Two of these carry a tipping hopper on its chassis, each 118 mm from the middle. 800 a year.

Datum: hinge axis; x rearward, z up.
- Hopper floor: 3 mm sheet, underside at z = 37 from x = 114 to 771. Its nose rises forward from x = 114 at 41 degrees to (-110, 232), where a 20 mm square rim tube lies under the edge.
- Hinge tube: 35 mm outside, on the datum, passing through both parts.
- Rest bar on the chassis: top at z = -27, x = 700 to 750. The hopper stands on it when down.
- A cross bar, 12 mm thick and 38 mm deep under the floor, ends on this part at x = 490. It brings about 2.5 kN of lift from the tipping cylinder.
- A chassis plate lies 44 mm below the hinge. The hopper turns 55 degrees forward over it.

Load: 6.5 kN on the pair, spread along the floor. Mud and shock.

One plate can join nose, hinge, floor and foot, so the rib is laser cut from 8 mm S355 and stands on edge under the sheet.

Between hinge and rest bar the pair acts as a beam: 6,500 N x 0.725 m / 8 = 590 Nm, or 295 Nm each. At mid-span the rib is 42 mm deep, and the stress stays at about 130 MPa even if the floor sheet takes nothing. At the cross bar it is 40 mm deep, so the bar's whole 38 mm end can be welded to it.

The rear end drops to a foot 50 mm long that lands on the rest bar. Forward, the rib follows the nose and stops 21 mm short of its edge, to leave room for the rim tube.

Round the hinge the lower front corner is rounded at 36 mm and the edges stay 34 to 37 mm from the axis, so the rib turns clear of the chassis plate. The 35.4 mm hole lets the hinge tube slide through before welding.

The part in OpenSCAD (millimetres):

```openscad
// Hopper rib. Here z runs up from the ground, so the hinge axis lies at z = 385.

$fn = 96;

PLATE = 8;
BOX = 50;
HINGE = [0, 385];
HINGE_TUBE = 35;
FRAME_TOP = 358;
REST_X = 725;
FLOOR = 422;
RIM = 20;
NOSE_ANGLE = 41;
NOSE_FOOT = [114, FLOOR];
NOSE = polar(NOSE_FOOT, 297, 180 - NOSE_ANGLE);

r = 37;
foot = REST_X - BOX / 2;

function polar(start, length, angle) = start + length * [cos(angle), sin(angle)];

function xy(p) = [p[0], p[1]];
function unit(v) = v / norm(v);

// The arc of the given radius that rounds corner p between its neighbours a and b.
function arc(a, p, b, radius, steps = 24) =
    let (
        u = unit(a - p),
        v = unit(b - p),
        half = acos(u * v) / 2,
        centre = p + unit(u + v) * radius / sin(half),
        from = p + u * radius / tan(half) - centre,
        start = atan2(from[1], from[0]),
        sweep = sign(cross(v, u)) * (180 - 2 * half)
    )
    [for (i = [0:steps]) polar(centre, radius, start + sweep * i / steps)];

// A plate with a closed outline; a point's third number rounds that corner.
module plate(points) {
    n = len(points);
    outline = [
        for (i = [0:n - 1])
            let (p = points[i])
            each len(p) > 2
                ? arc(xy(points[(i + n - 1) % n]), xy(p), xy(points[(i + 1) % n]), p[2])
                : [p]
    ];
    rotate([90, 0, 0])
        linear_extrude(PLATE, center = true)
            polygon(outline);
}

module rib() {
    plate([
        polar(NOSE, RIM + 1, -NOSE_ANGLE),
        [-r, 490, 250],
        [-r, HINGE[1] - r, r - 1],
        [171, 362],
        [343, 380],
        [foot - 30, 385, 20],
        [foot, FRAME_TOP, 5],
        [foot + BOX, FRAME_TOP, 5],
        [foot + BOX + 10, FLOOR],
        NOSE_FOOT
    ]);
}

module hinge_hole() {
    translate([HINGE[0], 0, HINGE[1]])
        rotate([90, 0, 0])
            cylinder(d = HINGE_TUBE + 0.4, h = 2 * PLATE, center = true);
}

difference() {
    rib();
    hinge_hole();
}
```
